Sixty legs a year are needed for a small walking robot that should look like a hand-made creature. Measured from the knee axis, with x outward and y up, the leg carries a 7 mm knee bush at the origin, glued in and made for a 6 mm thickness; a ball joint on an M2 screw at (0, 36); and a push-on rubber cap whose sole is centred at (3, -73.5), whose axis leans 15° outward going up, and whose bore is 8 mm deep and narrows from 6.6 to 5.8 mm. The foot may take 4.3 N of weight and 3.9 N sideways in the plane of the leg, and the robot is kept in air that goes from damp to dry.

The leg is routed from 6 mm mahogany, with the grain running from ball to foot along the bending. The three interfaces leave the outline free, so I draw it as a crescent that bulges about 20 mm outward at the knee and tapers to the foot. That gives the animal look and puts width where the bending is greatest.

The weakest place is just above the cap, about 5.3 mm wide. There 3.9 N × 15.5 mm and 4.3 N × 4 mm make 78 N mm, which over a section modulus of 26 mm³ gives 3 MPa, little for hardwood.

The foot's end is slightly over 4 mm wide with rounded edges, so its corners stretch the cap and hold it. Knee and ball holes, 7.1 and 2.2 mm, are drilled in one set-up, because their spacing sets the leg's motion. The knee hole is plugged during varnishing, so that the glue meets bare wood.

The part in CadQuery (millimetres):

```python
"""Leg."""

import cadquery as cq

CLEAR = 2.2
WOOD, WOOD_EDGE = 6, 1
UPRIGHT = 36
BUSH_HOLE = 7.1
LEG_OUTLINE = [(-1.5, 45.5, 4), (21.5, 25, 48), (19, -28, 170), (5.45, -72.6, 1.5), (1.35, -71.5, 1.5), (5, -56, 60), (5, -24, 45), (-6.5, -6, 9), (-5.5, 30, 40)]


def outline(corners):
    """A wire through corners (x, y, radius), each rounded by its radius."""
    wire = cq.Wire.makePolygon([cq.Vector(x, y, 0) for x, y, _ in corners], close=True)
    for x, y, radius in corners:
        corner = min(wire.Vertices(), key=lambda v: (v.Center() - cq.Vector(x, y, 0)).Length)
        wire = wire.fillet2D(radius, [corner])
    return wire


def drill(body, holes):
    """Through holes (x, y, diameter) in the body."""
    for x, y, d in holes:
        body = body.faces(">Z").workplane(origin=(x, y, 0)).hole(d)
    return body


LEG_HOLES = [(0, 0, BUSH_HOLE), (0, UPRIGHT, CLEAR)]

leg = (
    cq.Workplane("XY")
    .add(outline(LEG_OUTLINE))
    .toPending()
    .extrude(WOOD)
    .translate((0, 0, -WOOD / 2))
    .faces("|Z")
    .edges()
    .fillet(WOOD_EDGE)
)

result = drill(leg, LEG_HOLES)
```
